A fence gate opens outward and needs something to shut against, so that its interlock switch takes no blow. Two of these per gate do that, at different heights, on the post beside the gate's free edge.

- The post is a steel tube, 40 mm square with a 2 mm wall; its corners are rounded by 4 mm. Measured across from the post's face, the middle of the gate's edge tube lies 24.5 mm away; that tube is 25 mm wide.
- The shut gate's inner face stands 7.5 mm outside the plane of the post's inner face.
- A rubber buffer, 20 mm across and 7.5 mm high with an M6 x 10 stud, meets the middle of the tube.
- Someone leaning on the gate can put 500 N on one buffer.
- 24 a year, indoors.

The buffer's height already fills the 7.5 mm, so its seat must lie in the plane of the post's inner face. A flat plate, lapped onto that face from inside, has its outer side in just that plane, so it needs no bend.

The plate is 73 x 40 x 6 mm, laser-cut. It laps the post by 36 mm for the weld and reaches 37 mm past it, as far as the gate tube's far side. The post's flat, and with it the weld, starts 4 mm in from the post's edge. There 500 N x 28.5 mm, over a section modulus of 240 mm³, gives 59 MPa, a quarter of the yield strength of S235 steel. The 6 mm also give the buffer's M6 thread a full diameter of length; the stud's end stands out behind. Corners are rounded by 5 mm, since people pass here. It is coated with the post.

The part in build123d (millimetres):

```python
"""Gate strike. It reaches from the lock post across the gate's gap; its buffer stands over the origin, on the side z = 6, which also lies against the post's inner face."""

from collections import namedtuple
from build123d import *

PITCH = {2.5: 0.45, 3: 0.5, 4: 0.7, 5: 0.8, 6: 1.0, 8: 1.25, 10: 1.5, 12: 1.75}
TAP_DRILL = {2.5: 2.05, 3: 2.5, 4: 3.3, 5: 4.2, 6: 5.0, 8: 6.8, 10: 8.5, 12: 10.2}
TAP_RUN_OUT = 3  # pitches of drilled hole under a blind thread
POINT = 0.3  # a 118 degree drill point, in diameters
DOWEL_LEAD_IN = 0.3
REAMING = 0.2  # left in a drilled hole, on the diameter; 0.5 where drills come in halves
POST, POST_WALL = 40, 2
BAR = 25
DOOR_GAP = 12
STRIKE_T = 6
LATCH_X = POST / 2 + DOOR_GAP + BAR / 2  # the middle of the gate's edge tube, from the post's middle
LEAD_IN = 0.5


def spun(profile):
    """The solid that a profile of (radius, z) sweeps about Z."""
    points = [(r, 0, z) for k, (r, z) in enumerate(profile) if (r, z) != profile[k - 1]]
    return Solid.revolve(Face(Wire.make_polygon(points)), 360, Axis.Z)


def turn(profile, place=Location(), mode=Mode.ADD):
    """Revolves a profile of (radius, z) into the part that is being built."""
    add(spun(profile).moved(place), mode=mode)


def block(x0, x1, y0, y1, z0, z1, r=0, mode=Mode.ADD, place=Location()):
    """A block between six faces, with its upright edges rounded by r."""
    with BuildSketch(Plane.XY.offset(z0)) as plan:
        with Locations(((x0 + x1) / 2, (y0 + y1) / 2)):
            RectangleRounded(abs(x1 - x0), abs(y1 - y0), r) if r else Rectangle(abs(x1 - x0), abs(y1 - y0))
    extrude(plan.sketch.moved(place), z1 - z0, mode=mode)


def drill(place, spots, d, depth, blind=False):
    """Holes at spots of a place's xy plane, down its z."""
    cutter = spun([(0, -depth - POINT * d * blind), (d / 2, -depth), (d / 2, 0), (0, 0)])
    add([cutter.moved(place * Pos(*spot)) for spot in spots], mode=Mode.SUBTRACT)


def tap(place, spots, m, depth):
    """Blind threads, plain at their major diameter, with the tap drill's run-out under them."""
    core, floor = TAP_DRILL[m], depth + TAP_RUN_OUT * PITCH[m]
    cutter = spun([(0, -floor - POINT * core), (core / 2, -floor), (core / 2, -depth), (m / 2, -depth), (m / 2, 0), (0, 0)])
    add([cutter.moved(place * Pos(*spot)) for spot in spots], mode=Mode.SUBTRACT)


def reaming_drill(d):
    return round(d) - (REAMING if d < 13 else 0.5)


def reaming_depth(depth, through):
    """How deep the drill goes before the reamer."""
    return depth + (1 if through else 0.5)


def ream(place, spots, d, depth, through, lead_in):
    core, c, floor = reaming_drill(d), DOWEL_LEAD_IN * lead_in, reaming_depth(depth, through)
    bottom = [(0, -floor), (d / 2, -floor)] if through else [(0, -floor - POINT * core), (core / 2, -floor), (d / 2, -floor)]
    cutter = spun([*bottom, (d / 2, -c), (d / 2 + c, 0), (0, 0)])
    add([cutter.moved(place * Pos(*spot)) for spot in spots], mode=Mode.SUBTRACT)


Flat = namedtuple("Flat", "name place box rise")  # box: x0, x1, y0, y1; rise: how much may stand over it
Bore = namedtuple("Bore", "name place d depth cored lead_in rise", defaults=(0, True, 0))
Window = namedtuple("Window", "name place size r depth")
Holes = namedtuple("Holes", "name place spots d depth rise floor", defaults=(0, False))  # floor: flat-bottomed
Taps = namedtuple("Taps", "name place spots m depth through", defaults=(False,))
Reams = namedtuple("Reams", "name place spots d depth through lead_in", defaults=(False, True))
Slot = namedtuple("Slot", "name place length width depth through")  # along x; a blind one has a lead-in


def machine(features):
    """Cuts machined features into the part that is being built."""
    for f in features:
        if isinstance(f, Flat):
            block(*f.box, 0, f.rise, 0, Mode.SUBTRACT, f.place)
        elif isinstance(f, Bore):
            r, c = f.d / 2, LEAD_IN * f.lead_in
            turn([(0, -f.depth), (r, -f.depth), (r, -c), (r + c, 0), (r + c, f.rise), (0, f.rise)], f.place, Mode.SUBTRACT)
        elif isinstance(f, Window):
            block(-f.size[0] / 2, f.size[0] / 2, -f.size[1] / 2, f.size[1] / 2, -f.depth, 0, f.r, Mode.SUBTRACT, f.place)
        elif isinstance(f, Holes):
            drill(f.place * Pos(0, 0, f.rise), f.spots, f.d, f.depth + f.rise)
        elif isinstance(f, Reams):
            ream(*f[1:])
        elif isinstance(f, Slot):
            with BuildSketch() as outline:
                SlotOverall(f.length, f.width)
            extrude(outline.sketch.moved(f.place), -f.depth - f.through, mode=Mode.SUBTRACT)
            if not f.through:
                with BuildSketch() as mouth:
                    SlotOverall(f.length + 2 * DOWEL_LEAD_IN, f.width + 2 * DOWEL_LEAD_IN)
                extrude(mouth.sketch.moved(f.place * Rot(180, 0, 0)), DOWEL_LEAD_IN, taper=45, mode=Mode.SUBTRACT)
        else:
            drill(f.place, f.spots, f.m, f.depth + 1) if f.through else tap(f.place, f.spots, f.m, f.depth)


STRIKE_CUTS = [Taps("buffer", Pos(0, 0, STRIKE_T), [(0, 0)], 6, STRIKE_T, True)]

with BuildPart() as strike:
    block(-LATCH_X - POST / 2 + 2 * POST_WALL, BAR / 2, -POST / 2, POST / 2, 0, STRIKE_T, 5)
    machine(STRIKE_CUTS)

result = strike.part
```
